A robot's swing axis needs an end stop that still allows the full ±180°. A dog under the turning head comes round to a post on the base. There it pushes your part along a rod until a buffer holds both.

All sizes count from the rod's axis and the middle of its length.

- Rod: 24.92 mm, level, along the dog's path.
- Buffers: rings of 40 mm round the rod, with faces 51 mm either side of the middle.
- Dog: 22 mm long along the rod. Its underside is 31 mm above the rod; the head itself begins at 48 mm. It must stop with its middle about 10 mm past the rod's middle, from either side.
- Channel in the post: floor 30 mm below the rod, 40 mm wide there and 43.4 mm at the top.

The drive can push with 7,800 N m at a radius of 297 mm, or 26 kN. Stops are rare. We build 1,000 robots a year, one piece in each.

The stop angle sets the thickness. With the far face on a buffer at 51 mm and the dog's middle at 10, what remains is 51 - 10 - 11 = 30 mm.

The height follows from the dog. The top stands 42 mm above the rod, so it catches 11 mm of the dog and passes 6 mm under the head. The bottom reaches 23 mm below the rod, 7 mm clear of the floor. At 35 mm wide the block fits loosely between the channel's walls, which keep it upright on the round rod.

That is a plain block, so I saw it from bright C45 bar, ream one 25 mm hole and blacken it.

The dog pushes about 24 mm above the top of the hole: 26 kN x 24 mm on a section of 35 x 30 gives 120 MPa. The weak spot is beside the hole, where only 5 mm of steel is left on each side while the block tries to tilt. That is to be tested at full push.

The model, in build123d:

```python
"""Stop slide. The origin is on the rod's axis, in one face of the slide; y points up and z along the rod."""

import math
from collections import namedtuple
from build123d import *

X, Y, Z = Vector(1, 0, 0), Vector(0, 1, 0), Vector(0, 0, 1)
STOCK = 3  # machining stock on castings
LEAD_IN = 0.5  # chamfer on seats, spigots and shaft ends
DRILL_POINT = 140
Flat = namedtuple("Flat", "name at width height over", defaults=(STOCK + 2,))  # a faced pad
Bore = namedtuple("Bore", "name at d depth fit spigot over", defaults=(0, False, 0, STOCK + 2))  # without a depth: a round face, left round a spigot
Drilled = namedtuple("Drilled", "name at spots d depth counterbore sunk reamed", defaults=(0, 0, False))
Tapped = namedtuple("Tapped", "name at spots d pitch depth")
Slot = namedtuple("Slot", "name at length width depth")  # along x, with round ends; its width is a fit
Keyseat = namedtuple("Keyseat", "name at key")


def facing(origin, way, x=None):
    """A place at origin whose z points the given way."""
    return Location(Plane(origin, x_dir=x or (Y if abs(way.X) > 0.9 else X), z_dir=way))


def up(distance):
    return Pos(0, 0, distance)


FLIP = Rot(180, 0, 0)
PEDESTAL_H = 730
BASE = up(PEDESTAL_H)  # of base and head
POST_X = -297
STOP_Z = 264
STOP_SLIDE = (35, 65, 30)
STOP_SLIDE_TOP = 42
STOP = BASE * facing((POST_X, 0, STOP_Z), Y)


def outline(points, radius=0):
    """A polygon with rounded corners."""
    turn = sum(a[0] * b[1] - b[0] * a[1] for a, b in zip(points, [*points[1:], points[0]]))
    with BuildSketch() as sketch:
        Polygon(*(points if turn > 0 else points[::-1]), align=None)
        if radius:
            fillet(sketch.vertices(), radius)
    return sketch.sketch


def spun(points, radius=0, between=(-math.inf, math.inf)):
    """The profile of (radius, z) revolved, its corners between two heights rounded."""
    with BuildPart() as part:
        with BuildSketch(Plane.XZ) as profile:
            add(outline(points))
            if radius:
                fillet([v for v in profile.vertices() if v.X > 0 and between[0] < v.Y < between[1]], radius)
        revolve(axis=Axis.Z)
    return part.part


def point_of(d):
    """The height of a drill's point."""
    return d / 2 / math.tan(math.radians(DRILL_POINT / 2))


def cutter(cut):
    """The room that a machined feature takes out, at its own origin."""
    over = STOCK + 2
    if isinstance(cut, Flat):
        with BuildPart() as room:
            with BuildSketch():
                RectangleRounded(cut.width, cut.height, 10)
            extrude(amount=cut.over)
        return room.part
    if isinstance(cut, Keyseat):
        cut = Slot(cut.name, cut.at, cut.key.length, cut.key.width, cut.key.shaft_depth)
    if isinstance(cut, Slot):
        with BuildPart() as room:
            with BuildSketch(Plane.XY.offset(1)):
                SlotOverall(cut.length, cut.width)
            extrude(amount=-1 - cut.depth)
        return room.part
    r = cut.d / 2
    if isinstance(cut, Tapped):
        core, drilled = (cut.d - cut.pitch) / 2, cut.depth + 2 * cut.pitch
        return spun([(0, 1), (r, 1), (r, -cut.depth), (core, -cut.depth), (core, -drilled), (0, -drilled - point_of(2 * core))])
    if isinstance(cut, Drilled):
        mouth = [(cut.counterbore / 2, over), (cut.counterbore / 2, -cut.sunk), (r, -cut.sunk)] if cut.counterbore else [(r, 1)]
        return spun([(0, mouth[0][1]), *mouth, (r, -cut.depth), (0, -cut.depth - point_of(cut.d))])
    if cut.spigot:
        s = cut.spigot / 2
        return spun([(s, 0), (r, 0), (r, cut.over + 1), (s - LEAD_IN - 1, cut.over + 1), (s, cut.over - LEAD_IN)])
    mouth = [(r + LEAD_IN, 0.1), (r + LEAD_IN, 0), (r, -LEAD_IN)] if cut.fit else [(r, cut.over)]
    return spun([(0, mouth[0][1]), *mouth, (r, -cut.depth), (0, -cut.depth)])


def machine(cuts, place):
    """Takes the features out of the piece that is being built, which stands at place in the robot."""
    for kinds in ((Flat, Bore), (Drilled, Tapped, Slot, Keyseat)):
        rooms = [(cut, cutter(cut)) for cut in cuts if isinstance(cut, kinds)]
        if rooms:
            add([place.inverse() * cut.at * Pos(x, y) * room for cut, room in rooms for x, y in getattr(cut, "spots", [(0, 0)])], mode=Mode.SUBTRACT)


def plate(sketch, thickness, cuts=(), place=Location()):
    with BuildPart() as part:
        extrude(sketch, thickness, dir=Z)
        machine(cuts, place)
    return part.part


STOP_SLIDE_AT = STOP * FLIP * up(-STOP_SLIDE[2] / 2)
STOP_SLIDE_CUTS = [Drilled("rod hole", STOP_SLIDE_AT * up(STOP_SLIDE[2]), [(0, 0)], 25, STOP_SLIDE[2] + 2, reamed=True)]

with BuildSketch() as flat:
    with Locations((0, STOP_SLIDE_TOP)):
        Rectangle(*STOP_SLIDE[:2], align=(Align.CENTER, Align.MAX))

result = plate(flat.sketch, STOP_SLIDE[2], STOP_SLIDE_CUTS, STOP_SLIDE_AT)
```
